Each of the two jaws of a toy claw needs a soft grip at its tip, so that together they hold 50 g without the child squeezing hard; at a full pull they meet with about 7.5 N. The jaw is ABS, 16 mm wide, with a flat tip face about 10 mm long that stops 2 mm short of the plane where the two grips meet. In that face, 1.1 mm behind its working centre, is a slot 2 mm by 6.4 mm through a 1.6 mm wall, with a hollow at least 5.5 mm wide and 12.8 mm long behind it. The jaw is split down its middle, through the slot, and is closed after the grip is in place. Small children must not be able to pull the grip off. Yearly need: 200,000.

Friction and a hold that does not depend on glue alone are what count. TPE grips well, takes colour and can be injection moulded in large numbers without curing.

The sole is 11 by 14 mm and fills the 2 mm up to the meeting plane, so the pads touch just as the claw closes. Four shallow grooves, 0.3 mm deep, leave five narrow ridges across the direction in which things slip out.

A smooth TPE patch bonded to ABS could be peeled off from one edge. Behind the sole, therefore, a stem of 2 by 6.4 mm passes through the slot and ends in a foot of 3.8 by 11.2 mm. The foot is wider and longer than the slot, so it resists being pulled through; it is laid in while the jaw is open and is trapped when the halves close. Soft as it is, the foot does not hold alone: at the 90 N with which EN 71-1 pulls at a part of this size, the stem's 12.8 mm² would carry 7 MPa, about what a soft TPE tears at, and the foot, only 0.9 mm wider than the slot at each side, would fold and slip through sooner. The bond must therefore carry that pull, about 0.8 MPa over some 110 mm², as well as keep the edges down, and bonded jaws must pass it before the pad is released for production.

CAD program (CadQuery, mm):

```python
"""Pad. A ridged sole, bonded on, with a stem whose foot is trapped between the halves of the jaw.

x runs from the claw's pivot toward its tip, y from the plane where the pads meet into the jaw, and z across the jaw from its split.
"""

import math

import cadquery as cq

WALL = 1.6
RIB_DRAFT = 0.6
NOTCH_DRAFT = 3.0
PAD_X, PAD_LENGTH, PAD_HALF, PAD_T, PAD_RIDGES, PAD_RIDGE_HEIGHT, PAD_EDGE_R = 64.0, 11.0, 7.0, 2.0, 5, 0.3, 1.0
PAD_ROOT_X, PAD_STEM, PAD_FOOT = 62.9, (2.0, 3.2), (3.8, 5.6)  # width, half length


x0, step = PAD_X - PAD_LENGTH / 2, PAD_LENGTH / PAD_RIDGES
pad = (
    cq.Workplane("XY")
    .moveTo(x0, 0)
    .lineTo(x0 + PAD_LENGTH, 0)
    .lineTo(x0 + PAD_LENGTH, PAD_T - PAD_EDGE_R)
    .tangentArcPoint((-PAD_EDGE_R, PAD_EDGE_R))
    .lineTo(x0 + PAD_EDGE_R, PAD_T)
    .tangentArcPoint((-PAD_EDGE_R, -PAD_EDGE_R))
    .close()
    .extrude(PAD_HALF, taper=RIB_DRAFT)
)

# The grooves between the ridges are widest at the pad's end and narrow toward the split.
run = 0.2 * step
top = PAD_RIDGE_HEIGHT + PAD_HALF * math.tan(math.radians(RIB_DRAFT)) * math.hypot(run, PAD_RIDGE_HEIGHT) / run
bottom = -0.2
half_width = (top - bottom) * run / PAD_RIDGE_HEIGHT
groove = (
    cq.Workplane("XY", origin=(0, 0, PAD_HALF))
    .polyline([(-half_width, bottom), (half_width, bottom), (0, top)])
    .close()
    .extrude(-PAD_HALF, taper=RIB_DRAFT)
)
for k in range(PAD_RIDGES + 1):
    pad = pad.cut(groove.translate((x0 + k * step, 0, 0)))

for (width, half), y0, y1 in ((PAD_STEM, PAD_T - 0.5, PAD_T + WALL + 0.5), (PAD_FOOT, PAD_T + WALL, PAD_T + WALL + 1.7)):
    pad = pad.union(
        cq.Workplane("XY")
        .center(PAD_ROOT_X, (y0 + y1) / 2)
        .rect(width, y1 - y0)
        .extrude(half, taper=NOTCH_DRAFT)
    )

result = pad.mirror("XY", union=True)
```
